Before it reaches the winding head of a coil winder, the wire is drawn between two felts, which brake it. This part presses the upper felt down. Each machine has two such clamps.
- Felt: 48 × 20 mm and 10 thick, glued to the underside.
- Two upright M3 studs, 56 apart, stand at equal distances from the felt's middle. The part slides down them as the felts are squeezed or wear.
- Above, a knurled nut on each stud presses on it with a boss 9 across. The operator sets both by hand, not always evenly.
- The wire crosses the felt's 20 mm width, 3 mm from its middle.
- Worst case: one clamp alone holds 30 N of wire pull. With friction of 0.25 on both sides of the wire, that takes 60 N of pressure.
- Edges are touched daily.
- 300 a year, dry workshop.

A flat strip is all this needs: 68 × 20 mm, as wide as the felt and long enough to leave 6 mm beyond each stud's centre. The corners are rounded at 5 for the operator's fingers. The holes are 3.4 for the 3 mm studs, so the strip slides down freely and doesn't jam when one nut is tighter than the other.

The nuts press at the ends and the felt pushes back in between. If all 60 N act at the wire, the strip bends most there: 60 × 25 × 31/56 = 830 N mm. At 1.5 thick, with the edges broken by 0.3, that gives 830/7.4 = 112 MPa, well below the yield of 304, and a sag of about 0.2 mm, which the 10 mm felt evens out.

Laser cutting makes outline and holes in one go, and 300 a year wouldn't pay for a punching tool. Stainless sheet needs no coating and leaves no rust in the felt.

The 5 mm radius only rounds the outline. Left sharp from the laser, the edges along both faces can cut the operator's fingers, so all edges, those of the holes too, are deburred and broken by 0.3 mm after cutting.

The model, in FreeCAD:

```python
"""Felt top plate."""

import FreeCAD as App
import Part
from FreeCAD import Vector

CLEAR = {3: 3.4, 4: 4.5, 5: 5.5, 6: 6.6, 8: 9}  # ISO 273
CLAMP_STUDS_X = (-81, -25)
CLAMP_FELT = (48, 20, 10)
CLAMP_X, CLAMP_SPAN = sum(CLAMP_STUDS_X) / 2, CLAMP_STUDS_X[1] - CLAMP_STUDS_X[0]
CLAMP_TOP_T = 1.5


def clamp_plate(t, holes):
    length, width = CLAMP_SPAN + 12, CLAMP_FELT[1]
    plate = Part.makeBox(length, width, t, Vector(-length / 2, -width / 2, 0))
    corners = [e for e in plate.Edges if abs(e.CenterOfMass.z - t / 2) < 1e-6]
    plate = plate.makeFillet(5, corners)
    for hole, x in zip(holes, CLAMP_STUDS_X):
        plate = plate.cut(Part.makeCylinder(hole / 2, t + 2, Vector(x - CLAMP_X, 0, -1)))
    rims = [e for e in plate.Edges if abs(e.CenterOfMass.z - t / 2) > t / 2 - 1e-6]
    return plate.makeChamfer(0.3, rims)  # no sharp edge for the operator's fingers


def make_clamp_top():
    return clamp_plate(CLAMP_TOP_T, (CLEAR[3], CLEAR[3]))


result = make_clamp_top()
Part.show(result)
```
